- Covers a motor's power plug and leads its cable forward along the body.
- Datum: socket centre on the housing's flat; x forward, heights from the flat.
- Plug: 8.4 mm square, top at 11.1 mm. The hood must keep it in its socket.
- Socket's head: 7.6 mm along x, 8.8 mm across, 3.5 mm high. The hood must keep it from turning.
- Lead: 7.5 mm, axis at 7.3 mm height.
- Rubber bush on the lead: 9.8 mm across from x = 7 to 10 mm, then 10.2 mm to x = 15.3 mm.
- A separate saddle presses on the bush's upper half from x = 10.3 to 16.5 mm. Its ears rest at axis height on the front screw positions.
- M2 threads in the housing at x = -5.5 and 13.5 mm, 8 mm to each side.
- Gasket: 1 mm, to be held at 0.8 mm, corners open at the screws.
- Nearest neighbour behind: x = -14.5 mm.
- 220 V inside; IP65; housing about 108 °C.
- 20,000 a year.

With live contacts inside and a hot housing below, I choose flame-retardant PA6-GF30, injection moulded.

The plug decides the height. The ceiling over it leaves 0.3 mm, so the plug cannot work out of its socket. Measured from the hood's underside, the outside steps up from a plinth 6.5 mm high to a shoulder at 12.4 mm and a narrow crown at 13.6 mm.

The bush's thin end sits in a closed bore of about 9.3 mm, where it is squeezed and seals. Ahead of that, the hood is only a half-round cradle, open at axis height for the saddle. A post on each side carries the saddle's ears and the front screws. One slide forms bore and cradle.

Feet 0.8 mm high under the four screws set the gasket's squeeze. Cores thin the plinth beside the bush, where solid plastic would sink.

CAD program (build123d, mm):

```python
"""Power hood. z = 0 is its underside, which lies 0.8 above the housing's flat; the feet reach down to the flat."""

from build123d import *

DRAFT = 1
CLEAR = {2: 2.4, 3: 3.4, 4: 4.5}
GASKET_GAP = 0.8
FOOT_D, FOOT_ROOM_D = 4.2, 4.5
HOOD_PLUG_L = 8.4
HOOD_R = 2.5
HOOD_EDGE_R = 1
SCALLOP_D = 4.6
HOOD_WALL = 1.8
SEAL_LAND = 1.2
POWER_REAR, POWER_FRONT, POWER_W, POWER_STEP = -8, 10, 21, 6.5
POWER_TOP_W, POWER_SHOULDER, POWER_CROWN_W, POWER_H = 13, 12.4, 9, 13.6
POWER_SCREW_X, POWER_SCREW_Y = (-5.5, 13.5), 8
POWER_POST_D = 5.4
SNOUT_D, SNOUT_Z, SNOUT_END = 12.8, POWER_STEP, 16.5
POWER_LEAD_D = 7.5
POWER_ROOM_END, BUSH_X, SNOUT_BORE = 6.2, 7, 9.5


def half_section(*corners):
    """A section to revolve about z, from corners (r, z) or (r, z, fillet)."""
    with BuildSketch() as section:
        with BuildLine():
            Polyline(*[c[:2] for c in corners], close=True)
        make_face()
        for r, z, radius in (c for c in corners if len(c) == 3):
            fillet(section.vertices().sort_by_distance((r, z, 0))[0], radius)
    return Plane.XZ * section.sketch


def power_screws():
    return [(x, y) for x in POWER_SCREW_X for y in (-POWER_SCREW_Y, POWER_SCREW_Y)]


def hood_shell(rear, front, *tiers):
    """A hood's outside, from tiers (width, height, radius of the edge): a low plinth that takes the screws, and a narrower back over the lead."""
    with BuildPart() as shell:
        for wide, high, edge in tiers:
            with BuildPart() as tier:
                with BuildSketch():
                    with Locations(((rear + front) / 2, 0)):
                        RectangleRounded(front - rear, wide, HOOD_R)
                extrude(amount=high, taper=DRAFT)
                fillet(tier.edges().group_by(Axis.Z)[-1], edge)
    return shell.part


def hood_room(*tiers):
    """A hood's inside, from pockets (start, end, width, height of the outside over it)."""
    with BuildPart() as room:
        for start, end, wide, high in tiers:
            with BuildPart() as tier:
                with BuildSketch():
                    with Locations(((start + end) / 2, 0)):
                        RectangleRounded(end - start, wide, 1.2)
                extrude(amount=high - HOOD_WALL, taper=DRAFT)
                fillet(tier.edges().group_by(Axis.Z)[-1], 0.8)
    return room.part


def power_hood_room():
    wing, core = POWER_SCREW_X[0] + FOOT_ROOM_D / 2 + SEAL_LAND, (POWER_W - SNOUT_BORE) / 2 - 2 * HOOD_WALL + 0.4
    with BuildPart() as room:
        add(hood_room(
            (POWER_REAR + HOOD_WALL, POWER_ROOM_END - 0.5, POWER_CROWN_W - 2 * HOOD_WALL, POWER_H),
            (-HOOD_PLUG_L / 2 - 0.4, POWER_ROOM_END, POWER_TOP_W - 2 * HOOD_WALL, POWER_SHOULDER), (wing, POWER_ROOM_END - 0.5, POWER_W - 2 * HOOD_WALL, POWER_STEP)))
        # cores that thin the plinth beside the bush
        with GridLocations(0, POWER_W - 2 * HOOD_WALL - core - 0.4, 1, 2):
            add(hood_room((0, POWER_FRONT - HOOD_WALL, core, POWER_STEP - 0.2)))
    return room.part


def hood_feet(screws):
    with BuildPart() as feet:
        with Locations(*screws):
            Cone(FOOT_D / 2 - 0.02, FOOT_D / 2, GASKET_GAP, align=(Align.CENTER, Align.CENTER, Align.MAX))
    return feet.part


def forward(height):
    """Turns a shape revolved about z so that it lies along a hood's x, at that height."""
    return Location((0, 0, height), (0, 90, 0))


lead, bore, cradle = POWER_LEAD_D / 2, SNOUT_BORE / 2, POWER_FRONT - HOOD_R - 0.5
with BuildPart() as hood:
    add(hood_shell(POWER_REAR, POWER_FRONT, (POWER_W, POWER_STEP, HOOD_EDGE_R), (POWER_TOP_W, POWER_SHOULDER, HOOD_EDGE_R), (POWER_CROWN_W, POWER_H, HOOD_EDGE_R)))
    with Locations(*[(x, y, POWER_STEP) for x, y in power_screws()[:2]]):
        Cone(SCALLOP_D / 2, SCALLOP_D / 2 + 0.2, POWER_H - POWER_STEP, align=(Align.CENTER, Align.CENTER, Align.MIN), mode=Mode.SUBTRACT)
    # cradle under the lead's clamp, with a screw post on each side
    with BuildSketch():
        with Locations((cradle, 0)):
            Rectangle(SNOUT_END - cradle, SNOUT_D, align=(Align.MIN, Align.CENTER))
    extrude(amount=SNOUT_Z, taper=DRAFT)
    with Locations(*power_screws()[2:]):
        Cone(POWER_POST_D / 2 + 0.1, POWER_POST_D / 2, SNOUT_Z, align=(Align.CENTER, Align.CENTER, Align.MIN))
    add(power_hood_room(), mode=Mode.SUBTRACT)
    revolve(forward(SNOUT_Z) * half_section(
        (0, POWER_ROOM_END - 2), (lead + 0.1, POWER_ROOM_END - 2), (lead + 0.15, BUSH_X), (bore - 0.1, BUSH_X), (bore, SNOUT_END), (0, SNOUT_END)),
        Axis((0, 0, SNOUT_Z), (1, 0, 0)), mode=Mode.SUBTRACT)
    add(hood_feet(power_screws()))
    with Locations(*[(x, y, -GASKET_GAP) for x, y in power_screws()]):
        Cone(CLEAR[2] / 2, CLEAR[2] / 2 - 0.09, SNOUT_Z + GASKET_GAP, align=(Align.CENTER, Align.CENTER, Align.MIN), mode=Mode.SUBTRACT)

result = hood.part
```
